An electric outboard hangs on a boat's transom by a clamp bracket, and the bracket's lower end must be tied down so that it cannot roll off. Measured from the transom's top edge and the centreline, two M8 threads are ready in a 12 mm plate behind the 4 mm transom, 170 mm down and 62 mm to each side. The bracket has two cheeks 12 mm thick, 93 mm over their outsides, which end 190 mm down; the part joins them. Their front edges lie on the transom, and are notched at the foot to the part's section, so that it lies flat on the transom too. Full thrust astern pulls it off the transom with 1,300 N in all. It is splashed constantly. Thirty a year.

The screws stand outside the cheeks, so the part is a short beam with two overhanging ends. Each screw holds 650 N at 62 mm, and the cheek's outer face is at 46.5 mm: 650 N × 15.5 mm = 10 Nm. Flat bar of 40 by 15 mm has 1,500 mm³, so it sees about 7 MPa. I take that thickness for stiffness beside the welds rather than for strength.

The bar is 160 mm long, which leaves 18 mm from each screw's centre to the end. A 13 mm screw head stays 9 mm clear of the cheek, enough for the weld.

It is sawn from 6061-T6 and welded to both cheeks. The two 9 mm holes are drilled after that, since welding would shift them, and they leave 1 mm for the screws to find the threads in the transom.

The model, in OpenSCAD:

```openscad
// Foot bar.
//
// The origin is the middle of one end; X runs along the bar, Y over its height and Z through its thickness.
// The boat's centreline is at X = 80, and Y = 0 lies 170 below the transom's top edge.

$fn = 96;
eps = 0.01;

SIDES = [1, -1];  // port, starboard
CLEAR_8 = 9;  // clearance hole by screw size
CLAMP_BAR = [160, 40, 15];
CLAMP_SCREW_Y = 62;

CLAMP_HOLES = [for (k = SIDES) CLAMP_BAR[0] / 2 + k * CLAMP_SCREW_Y];

module bar() {
    difference() {
        translate([0, -CLAMP_BAR[1] / 2, -CLAMP_BAR[2] / 2])
            cube(CLAMP_BAR);
        for (x = CLAMP_HOLES)
            translate([x, 0, 0])
                cylinder(d = CLEAR_8, h = CLAMP_BAR[2] + 2 * eps, center = true);
    }
}

bar();
```
